Lower half of a sealed e-bike battery case, 368 x 94 in plan. Datum: nose, centreline, underside.

- The shell meets it at z = 11, higher round lock and gauge, with eight 2.9 screws from below.
- It slides aft onto a rail with flanges out to y = ±27.2, from z = 5.2 to 8.2. Gaps 29 long, centred at x = 94.5, 169.5 and 244.5, cut the flanges back to ±22.5. It drops in 15 to 26 ahead of home.
- A contact housing 45 wide and 21.5 high starts at x = 318, at the tail of the cradle under the rail. Its five blades, 9 apart, reach forward into a contact block inside the case, held by two screws at x = 304.5, y = ±28.
- Cell holders with lobes of 12.5 radius lie inside, the lowest axes at z = 25, 23 apart from x = 68.
- The lock barrel, 19.6 across, faces sideways at x = 39, z = 27.5. Its bolt, 10 across, drops through the floor on the centreline. An M12 charge socket sits opposite. A gauge and a rocker sit near x = 318.

One hold-down point may see 125 N of lift. IP65, but gas from a cell must escape. 30,000 a year.

All the wired fittings sit in this piece, so its side walls climb to take them. I mould it in PC-ABS V0, which is tough and resists flame. The floor is 3 mm thick beside the rail and 2.5 over it.

A channel underneath clears the rail by about 0.3. Two skids ride on the rail, and a deeper hood covers the contact housing. Six tabs 16 long hook under the flanges. They are 3.5 thick and thin to 3.0 aft. With 125 N at the tip on 10 mm of width and a mean of 3.2, a tab sees 33 MPa. Wedges of 2.5 degrees close to 0.25 play only at home, so docking starts loose.

The mould's core must reach each tab's top, which leaves six windows in the floor to be closed afterwards. The contact block and the lock body are bedded in silicone sealant, which shuts the blades' window and the bolt's hole off from the cells.

The rim is 3.6 wide and has a gasket groove 1.7 x 1.4. Saddles follow the holders' lobes. Eight wells sink the screw heads. Four slots, 140 mm2 in all, lie beside the housing in a shallow seat for a vent membrane, and let gas out to open air.

The model, in CadQuery:

```python
"""Tray."""

import cadquery as cq
from math import acos, asin, atan2, cos, hypot, radians, sin, sqrt, tan

UP = (True, True, False)
SIDES = NEAR, FAR = -1, 1
DRAFT, RIB_DRAFT, FIT = 1, 0.6, 0.3
LENGTH, HALF, HEIGHT, SEAM = 368, 47, 125, 11
WALL, TRAY_WALL, RIM, CHEEK_RIM = 2.5, 3, 3.6, 4.2
BOW_R, NOSE_R, TAPER_X, TAPER_R, TAIL_R = 177, 13, 92, 332, 7.5  # in plan
FOOT_Z, FOOT_LEAN, FOOT_R = 7, 30, 7  # bevel under the tray
POCKET_HALVES = (23.5, 27.5)
LOCK_X, LOCK_Z = 39, 27.5
SCOOP_Y, SCOOP_R, SCOOP_FLANKS, SCOOP_FLARE, SCOOP_YAW, SCOOP_LEAN = 39.5, 11.5, (51, 58), 25, 5, 5
CHEEK_SHIFT, CHEEK_R = (1, -0.3), 15.5  # the seam climbs round the scoop
PANEL_X, PANEL_Z, PANEL_Y, PANEL_TOP, PANEL_HALF = 318, 17, 47.5, 25, 25  # gauge on the near side, rocker on the far side
GASKET_IN = 1.65
GASKET_H = 1.8
GLAND_W = 1.7
GLAND_DEPTH = 1.4
PILOT = 2.3
CLEAR = 3.2
WELL_FLOOR = 3
WASHER_D = 7
VENT_AT, VENT, VENT_SLOT = (338, 33, 0.6), (32, 15, 0.3), (4.5, 8)  # faces the open air beside the cradle
LUG_X = (139, 262)
LUG_IN = 5.8
TAIL_LUG_Y = 34.5
LUG_W = 10
NOSE_SCREW, NOSE_BOSS_Z = (10.5, 17), 33
CELL_H = 70.5
PITCH = 23
CELL_X, CELL_Z = 68, 25
LOBE_R = 12.5
LIP = 1
HOLDER_Y = CELL_H / 2 + LIP
BOARD_T = 1.6
STEP_X = 318
CHANNEL_X = 20
WINDOW_X = STEP_X - WALL
RAIL_HALF = 27.2
RAIL_H = 8.2
RAIL_T = 3
ROOT_Z = 4
TAB_X = (115, 190, 265)
TAB_L = 16
TAB_WEDGE = 2.5
TAB_PLAY = 0.25
TAB_WINDOW = (TAB_L + 0.6, 5.2)
TAB_WINDOW_Y = 25.1
CRADLE_HALF = 22.5
HOUSING_Z = 19
HOOD_HALF, HOOD_Z = CRADLE_HALF + 0.4, HOUSING_Z + WALL + FIT
CONTACT_PITCH = 9
CLIP_X = WINDOW_X - 23
LINK_H = 9
BLOCK_EAR = (12, 28)
LOCK_FACE = 37.3
LOCK_D = 19.6
BOLT_D = 10
LOCK_EAR, COLLAR_R, COLLAR_L = 12, 11.7, 2
OVERLAY, BUTTON_X, BUTTON, LAMP_X, LAMP_PITCH, LAMP = (45.5, 11.6, 0.25), -16, 5.5, -4.5, 7.3, (3, 4.6)
LAMPS = [LAMP_X + k * LAMP_PITCH for k in range(4)]
GAUGE = (44, 18)
TACT_H = 4.3
BUTTON_PLAY = 0.35
BUTTON_FLANGE = 1
GAUGE_Y = HALF - RIM - BUTTON_FLANGE - BUTTON_PLAY - TACT_H
ROCKER_X, ROCKER_Y, ROCKER_RIM, ROCKER_CUT = 332, HALF - RIM + 2, (15, 10.5, 1.5), (13.7, 8.5)
SOCKET_DROP, SOCKET_D, SOCKET_FLATS, SOCKET_PLAY, TETHER = 2.5, 12, 11, 0.5, 13.5  # opposite the lock


def slope(degrees):
    return tan(radians(degrees))


def plan(inset):
    """The case's outline at the seam."""
    bow, taper, tail = BOW_R - inset, TAPER_R - inset, TAIL_R - inset
    x, y = LENGTH - inset, HALF - inset
    # the nose's corners touch the bow at the angle lean, and the taper at the angle turn
    dx, dy = BOW_R - TAPER_X, TAPER_R - HALF
    a, b, c = BOW_R - NOSE_R, TAPER_R - NOSE_R, hypot(dx, dy)
    lean = acos((a**2 + c**2 - b**2) / (2 * a * c)) - atan2(dy, dx)
    turn = asin((a * cos(lean) - dx) / b)
    px, py = BOW_R - bow * cos(lean), bow * sin(lean)
    qx, qy = TAPER_X - taper * sin(turn), taper * cos(turn) - dy
    outline = (
        cq.Workplane()
        .moveTo(TAPER_X, -y)
        .lineTo(x - tail, -y)
        .tangentArcPoint((x, tail - y), relative=False)
        .lineTo(x, y - tail)
        .tangentArcPoint((x - tail, y), relative=False)
        .lineTo(TAPER_X, y)
        .tangentArcPoint((qx, qy), relative=False)
        .tangentArcPoint((px, py), relative=False)
        .tangentArcPoint((px, -py), relative=False)
        .tangentArcPoint((qx, -qy), relative=False)
        .tangentArcPoint((TAPER_X, -y), relative=False)
        .close()
    )
    return cq.Sketch().face(outline.val())


def drafted(sketch, place, height, draft=DRAFT):
    solid = cq.Workplane().placeSketch(sketch).extrude(height, taper=draft)
    return cq.Workplane(obj=solid.val().moved(place))


def walls(inset):
    return drafted(plan(inset), cq.Location((0, 0, SEAM)), HEIGHT)


def arch(radius):
    """Round-topped triangle about the lock's axis."""
    a, b = map(radians, SCOOP_FLANKS)
    x, z = radius * (cos(a) - cos(b)) / sin(a + b), radius * (sin(a) + sin(b)) / sin(a + b)
    points = [(x - 70 / tan(a), z - 70, 0), (x + 70 / tan(b), z - 70, 0), (x, z, 0)]
    return cq.Sketch().face(cq.Wire.makePolygon(points, close=True)).vertices(">Y").fillet(radius).reset()


def panel(grow, foot=SEAM - 1):
    """Outline of the panel that carries the gauge or the rocker."""
    low, top = foot - grow, PANEL_TOP + grow
    half_top = PANEL_HALF + grow * (sqrt(2) - 1)
    half_low = half_top + top - low
    points = [
        (PANEL_X - half_low, low, 0),
        (PANEL_X + half_low, low, 0),
        (PANEL_X + half_top, top, 0),
        (PANEL_X - half_top, top, 0),
    ]
    return cq.Sketch().face(cq.Wire.makePolygon(points, close=True)).vertices(">Y").fillet(6 + grow).reset()


def swellings():
    """Both panels stand a little proud, with a soft bevel round them."""
    foot, face = [panel(5.5 - b).vertices("<Y").fillet(6.5 - b).reset() for b in (0, slope(79))]
    above = (
        cq.Workplane(cq.Plane((PANEL_X, 0.25 - HALF, FOOT_Z), (1, 0, 0), (0, 1, slope(FOOT_LEAN))))
        .rect(200, 200)
        .extrude(100)
    )
    near = (
        cq.Workplane("XZ", origin=(0, 1 - PANEL_Y, 0))
        .placeSketch(foot, face.moved(cq.Location((0, 0, 1))))
        .loft()
        .intersect(above)
    )
    return near.mirror("XZ", union=True)


def below_seam(grow=0):
    """All that lies under the seam, which climbs over the scoops, the panels and the cradle's contact housing."""
    side = cq.Workplane("XZ", origin=(0, HALF + 50, 0))
    cheek = cq.Workplane("XZ", origin=(LOCK_X + CHEEK_SHIFT[0], HALF + 50, LOCK_Z + CHEEK_SHIFT[1]))
    across = 2 * (HALF + 50)
    region = side.moveTo(LENGTH / 2, SEAM + grow - 30).rect(LENGTH + 100, 60).extrude(across)
    region = region.union(cheek.placeSketch(arch(CHEEK_R + grow)).extrude(across))
    region = region.union(side.placeSketch(panel(grow, 0)).extrude(across))
    # the shell's finger pocket hangs down between the two cheeks, so the seam stays low there
    region = region.cut(
        cq.Workplane(origin=(LOCK_X, 0, SEAM + grow)).box(TAPER_X, 2 * (POCKET_HALVES[1] + WALL), HEIGHT, centered=UP)
    )
    half, rise = HOOD_HALF + 7.5 + grow, HOOD_Z + WALL + 1 + grow
    half_top = half - rise * slope(10)
    hood = (
        cq.Workplane("YZ", origin=(STEP_X, 0, 0))
        .polyline([(-half, 0), (half, 0), (half_top, rise), (-half_top, rise)])
        .close()
        .extrude(100)
    )
    return region.union(hood)


def seam_strip(width, height):
    """A loop along the seam that stands on the floor of the gasket's groove."""
    ring = walls(GASKET_IN - width / 2).cut(walls(GASKET_IN + width / 2)).translate((0, 0, -2 * GLAND_DEPTH))
    return ring.intersect(below_seam(height - GLAND_DEPTH)).cut(below_seam(-GLAND_DEPTH))


SCOOP = cq.Plane((LOCK_X, -SCOOP_Y, LOCK_Z), (1, -slope(SCOOP_YAW), 0), (-slope(SCOOP_YAW), -1, -slope(SCOOP_LEAN)))


def scoops(inset):
    """The recess round the lock, and its twin round the charge socket."""
    reach = 12
    radius = SCOOP_R + reach * slope(SCOOP_FLARE) + inset / cos(radians(SCOOP_FLARE))
    scoop = (
        drafted(arch(radius), cq.Location((0, 0, -reach)), reach + inset, SCOOP_FLARE)
        .edges(">Z")
        .edges("not <Y")
        .fillet(1.8 + inset)
        .mirror("XY")
    )
    near = cq.Workplane(obj=scoop.val().moved(SCOOP.location))
    return near.mirror("XZ", union=True)


def keel(inset, top):
    """The tray's outer form, or with an inset the room in it, from its underside up to top."""
    knee = FOOT_Z + inset * slope(FOOT_LEAN / 2)
    body = (
        drafted(plan(inset - (top - SEAM) * slope(DRAFT)), cq.Location((0, 0, -top)), top - knee)
        .faces(">Z")
        .wires()
        .toPending()
        .extrude(knee - inset, taper=FOOT_LEAN)
        .edges()
        .filter(lambda e: abs(e.Center().z + knee) < 0.1)
        .fillet(FOOT_R - inset)
    )
    return body.mirror("XY")


def cone(d, height, draft=DRAFT):
    """A drafted pin or hole, d across at its foot."""
    return cq.Solid.makeCone(d / 2, d / 2 - height * slope(draft), height)


def downward(x, y, z):
    return cq.Plane((x, y, z), (1, 0, 0), (0, 0, -1)).location


def pair(x, y):
    return [(x, s * y) for s in SIDES]


LUGS = [p for x in LUG_X for p in pair(x, HALF - LUG_IN)] + pair(LENGTH - LUG_IN, TAIL_LUG_Y)
CASE_SCREWS = [(*p, SEAM) for p in LUGS] + [(*p, NOSE_BOSS_Z) for p in pair(*NOSE_SCREW)]
SOCKET = cq.Plane(
    (LOCK_X, SCOOP_Y, LOCK_Z), (-1, -slope(SCOOP_YAW), 0), (-slope(SCOOP_YAW), 1, -slope(SCOOP_LEAN))
).location * cq.Location((0, -SOCKET_DROP, 0))


def underside(inset):
    """The channel for the rail and the deeper hood over the cradle's contact housing."""
    channel = (
        cq.Sketch()
        .rect(WINDOW_X - CHANNEL_X + FIT + 2 * inset, 2 * (RAIL_HALF + 0.4 + inset))
        .vertices("<X")
        .fillet(10 + inset)
        .reset()
    )
    hood = cq.Sketch().rect(80 + 2 * inset, 2 * (HOOD_HALF + inset))
    step = cq.Workplane(origin=(STEP_X, 0, 0))
    return (
        drafted(channel, cq.Location(((CHANNEL_X + WINDOW_X) / 2, 0, 0)), RAIL_H + FIT + inset)
        .union(drafted(hood, cq.Location((STEP_X + 40, 0, 0)), HOOD_Z + inset))
        # way for the cradle, and window for its blades
        .union(step.box(2 * WALL, 2 * HOOD_HALF - 0.4, RAIL_H + FIT, centered=UP))
        .union(step.box(2 * WALL, 4 * CONTACT_PITCH + 5, HOUSING_Z + 1, centered=UP))
    )


def tab_windows():
    """The core reaches through the floor to form the top of each tab"""
    windows = cq.Sketch().push([p for x in TAB_X for p in pair(x, TAB_WINDOW_Y)]).rect(*TAB_WINDOW).reset()
    return drafted(windows, downward(0, 0, SEAM), SEAM - ROOT_Z)


def tab_pair():
    """Two tabs under the rail's flanges. Their tops and cheeks are wedges, which lead in to a running fit as the pack comes home."""
    top = RAIL_H - RAIL_T - TAB_PLAY
    tabs = (
        cq.Workplane(origin=(0, 0, top - 3.5))
        .pushPoints(pair(0, HOOD_HALF + 3))
        .rect(TAB_L, 6)
        .extrude(RAIL_H - top + 3.5)
        .edges("|Z")
        .filter(lambda e: abs(e.Center().y) < HOOD_HALF + 1)
        .chamfer(1.5)
    )
    slot = cq.Workplane("YZ", origin=(-TAB_L / 4, 0, top + RAIL_H / 2))
    width, wedge = 2 * (RAIL_HALF + TAB_PLAY), 2 * TAB_L * slope(TAB_WEDGE)
    lead = slot.rect(width, RAIL_H).workplane(offset=TAB_L).rect(width + wedge, RAIL_H + wedge).loft()
    return tabs.cut(lead).cut(slot.rect(width, RAIL_H).extrude(-TAB_L))


def within_rim(inset):
    return drafted(plan(inset - (50 - SEAM) * slope(RIB_DRAFT)), downward(0, 0, 50), 50, RIB_DRAFT)


def wall_openings():
    """Holes and recesses in the tray's sides."""
    # two flats keep the socket from turning
    socket = cq.Workplane("XZ", origin=(SOCKET * cq.Location((0, 0, -WALL / 2))).toTuple()[0])
    holes = socket.cylinder(10, (SOCKET_D + SOCKET_PLAY) / 2).intersect(
        socket.box(SOCKET_FLATS + SOCKET_PLAY, 2 * SOCKET_D, 10)
    )
    tether = (SOCKET * cq.Location((0, -TETHER, -WALL / 2))).toTuple()[0]
    for at, d in ((SCOOP.origin.toTuple(), LOCK_D + 0.4), (tether, 3)):
        holes = holes.union(cq.Workplane("XZ", origin=at).cylinder(10, d / 2))
    gauge = (
        cq.Workplane("XZ", origin=(PANEL_X, -PANEL_Y, PANEL_Z))
        .rect(OVERLAY[0] + 0.4, OVERLAY[1] + 0.4)
        .extrude(-FIT)
        .edges("|Y")
        .fillet(2.2)
        .pushPoints([(BUTTON_X, 0)])
        .rect(BUTTON, BUTTON)
        .extrude(-(RIM + 1))
        .pushPoints([(x, 0) for x in LAMPS])
        .rect(*LAMP)
        .extrude(-(RIM + 1))
    )
    rocker = (
        cq.Workplane("XZ", origin=(ROCKER_X, PANEL_Y, PANEL_Z))
        .rect(ROCKER_RIM[0] + 0.6, ROCKER_RIM[1] + 0.6)
        .extrude(PANEL_Y - ROCKER_Y)
        .edges("|Y")
        .fillet(1.3)
        .pushPoints([(0, 0)])
        .rect(*ROCKER_CUT)
        .extrude(RIM + 1)
    )
    return holes.union(gauge).union(rocker)


def cell(k):
    return CELL_X + k * PITCH, CELL_Z


# ribs that hold the foot of the block sideways
ribs = cq.Sketch().push([p for k in (2, 6, 9) for p in pair(cell(k)[0], HOLDER_Y + 3.9)]).rect(1.6, 7.8).reset()
inside = drafted(ribs, cq.Location((0, 0, 1)), CELL_Z - LOBE_R + 1.5, RIB_DRAFT)

# the cell holders' lobes lie in these
saddles = cq.Sketch().push([p for k in (1.5, 4.5, 7.5) for p in pair(cell(k)[0], HOLDER_Y - 2.5)]).rect(2.2 * PITCH, 2).reset()
saddles = drafted(saddles, cq.Location((0, 0, 1)), CELL_Z - 8, RIB_DRAFT)
for x, z in [cell(k) for k in range(10)]:
    saddles = saddles.cut(cq.Workplane("XZ", origin=(x, HALF, z)).circle(LOBE_R).extrude(2 * HALF))
inside = inside.union(saddles)

for at in CASE_SCREWS:
    inside = inside.union(cone(WASHER_D + 3, at[2], -DRAFT).moved(downward(*at)))

# collar round the lock's barrel
collar = cq.Workplane(cq.Plane((LOCK_X, COLLAR_L - LOCK_FACE, LOCK_Z), (1, 0, 0), (0, -1, -slope(RIB_DRAFT))))
collar_low = COLLAR_R + 0.4
collar_top = collar_low - LOCK_Z * slope(DRAFT)
inside = inside.union(collar.circle(COLLAR_R).extrude(5)).union(
    collar.polyline([(-collar_low, -LOCK_Z), (collar_low, -LOCK_Z), (collar_top, 0), (-collar_top, 0)]).close().extrude(5)
)

bosses = [(LOCK_X + s * LOCK_EAR, 0, LOCK_Z - 3) for s in SIDES] + [(CLIP_X + x, y, SEAM + LINK_H) for x, y in pair(*BLOCK_EAR)]
for at in bosses:
    inside = inside.union(cone(6, at[2], -RIB_DRAFT).moved(downward(*at)))
    inside = inside.cut(cone(PILOT + 0.1, at[2] - SEAM, 0.5).moved(downward(*at)))

# guides for the gauge board
guides = cq.Sketch().push([(PANEL_X + s * (GAUGE[0] + 0.5) / 2, -GAUGE_Y - 1.5) for s in SIDES]).rect(3.8, 10).reset()
inside = inside.union(drafted(guides, cq.Location((0, 0, 1)), PANEL_TOP - 4, RIB_DRAFT))
spread = 2 * GAUGE[1] * slope(0.5)
board = (
    cq.Workplane(origin=(PANEL_X, BOARD_T / 2 - GAUGE_Y, PANEL_Z - GAUGE[1] / 2))
    .rect(GAUGE[0] + 0.2, BOARD_T + 0.1)
    .workplane(offset=GAUGE[1])
    .rect(GAUGE[0] + 0.2 + spread, BOARD_T + 0.1 + spread)
    .loft()
)
inside = inside.cut(board).intersect(keel(WALL / 2, 50))

# thicker, so that their high rims have room for the groove
cheeks = cq.Workplane(origin=(LOCK_X, 0, 0)).box(44, 2 * HALF, 48, centered=UP).cut(within_rim(CHEEK_RIM))

room = keel(TRAY_WALL, 50).intersect(within_rim(RIM)).cut(cheeks).cut(scoops(WALL)).cut(underside(WALL))

tray = walls(0).union(keel(0, SEAM)).union(swellings()).intersect(below_seam())

# a lip along each side locates the shell
lip = (
    cq.Workplane(origin=(LENGTH / 2, 0, SEAM))
    .rect(LENGTH - 2 * TAPER_X + 2, 2 * (HALF - WALL - 0.15))
    .extrude(2)
    .cut(
        cq.Workplane(origin=(0, 0, SEAM))
        .pushPoints([p for x in LUG_X for p in pair(x, HALF)])
        .rect(LUG_W + 1, 2 * LUG_IN)
        .extrude(2)
    )
)
tray = tray.union(lip).cut(room).union(inside).cut(scoops(0)).cut(underside(0))

# rim round the charge socket
tray = tray.union(cone(19, 2.3, 15).moved(SOCKET * cq.Location((0, 0, -0.5))))
tray = tray.cut(cone(14.4, 2, -12).moved(SOCKET))

tray = tray.cut(tab_windows()).cut(wall_openings()).cut(seam_strip(GLAND_W, GASKET_H))

tabs = tab_pair()
for x in TAB_X:
    tray = tray.union(tabs.translate((x, 0, 0)))

# skids that ride on the rail
tray = tray.union(
    cq.Workplane(origin=(0, 0, RAIL_H))
    .pushPoints(pair(TAB_X[1], CRADLE_HALF - 2))
    .box(TAB_X[-1] - TAB_X[0] + 2 * TAB_L, 3, 1, centered=UP)
)

for x, y, z in CASE_SCREWS:
    tray = tray.cut(cone(WASHER_D + 0.2, z, -RIB_DRAFT).moved(downward(x, y, z - WELL_FLOOR)))
    tray = tray.cut(cq.Solid.makeCylinder(CLEAR / 2, 2 * WELL_FLOOR).moved(downward(x, y, z)))

# seat and slots of the vent
tray = tray.cut(
    cq.Workplane(origin=VENT_AT).rect(VENT[0] + 1, VENT[1] + 1).extrude(-1).edges("|Z").fillet(3.5)
)
tray = tray.cut(
    cq.Workplane(origin=VENT_AT)
    .rarray(VENT_SLOT[0] + 2, 1, 4, 1)
    .rect(*VENT_SLOT)
    .extrude(TRAY_WALL)
    .edges("|Z")
    .fillet(1)
)

tray = tray.cut(cq.Workplane(origin=(LOCK_X, 0, SEAM)).circle(BOLT_D / 2 + 0.2).extrude(-WALL))

# row of pockets under the nose
tray = tray.cut(
    cq.Workplane(origin=(NOSE_SCREW[0] + 1.5, 0, 0))
    .rarray(1, 5, 1, 5)
    .rect(7, 3.6)
    .extrude(1.2)
    .edges("|Z")
    .fillet(1)
)

result = tray
```
